We need the carrier for a magnetic code ring on a motor shaft that turns at 3,000 rpm.

Measure from the rear face of the shaft's rear bearing, z rearward. The shaft is Ø10 and ends at z 1.8. A spring of 12.4 mm inside diameter surrounds it up to z 0.8, then a fixed plate with a 12.6 mm hole up to z 1.8. Only the bearing's inner ring, up to Ø11.7, may be touched.

The code ring is 30 x 15 x 0.6 mm, and its rear face belongs at z 3.7, 0.4 mm from the sensor chip. It must run true. A magnet holder of Ø7.6 turns inside at another speed, up to z 3.3. Yearly number: 1,500.

The sensor reads across only 0.4 mm, so the ring's seat has to run true to the shaft. I turn the hub from 6061 and cut bore, ring face and ring pilot together. The neck's end sets how square the ring stands: the bore holds only 1.8 mm of shaft, and its play alone would let the ring's face wobble by 0.04 / 1.8 x 30 = 0.7 mm at the rim. So I face that end in soft jaws, with the ring face flat against their step, parallel within 0.02 mm across the neck. That leaves 0.05 mm at the rim. Aluminium is non-magnetic and leaves the ring's field alone.

A neck of Ø11.7 stands on the bearing's inner ring and passes through spring and plate, 0.35 mm clear of the spring. It is 2.3 mm long, which puts the disc 0.5 mm behind the fixed plate. The disc is 0.8 mm thick and as wide as the code ring, so the thin ring is backed over its whole face.

A pilot 0.5 mm high centres the ring and stays 0.1 mm under its surface. Pilot and bore each have 0.04 mm of play for the adhesive. The bore runs straight through at 10.04 mm, which leaves the magnet holder 1.2 mm all round.

The part in CadQuery (millimetres):

```python
"""Encoder hub."""

import cadquery as cq

EDGE = 0.2
SEAM = 0.1
GLUE_PLAY = 0.04
BALL_BORE = 10
HUB_D, HUB_L, HUB_DISC_T, HUB_PILOT_L = 11.7, 2.3, 0.8, 0.5
CODE_RING_D = 30
CODE_RING_BORE = 15

result = (
    cq.Workplane("XY")
    .circle(HUB_D / 2)
    .extrude(HUB_L)
    .faces(">Z")
    .workplane()
    .circle(CODE_RING_D / 2)
    .extrude(HUB_DISC_T)
    .faces(">Z")
    .edges()
    .chamfer(SEAM)
    .faces(">Z")
    .workplane()
    .circle((CODE_RING_BORE - GLUE_PLAY) / 2)
    .extrude(HUB_PILOT_L)
    .faces(">Z")
    .edges()
    .chamfer(EDGE)
    .faces(">Z")
    .workplane()
    .hole(BALL_BORE + GLUE_PLAY)
)
```
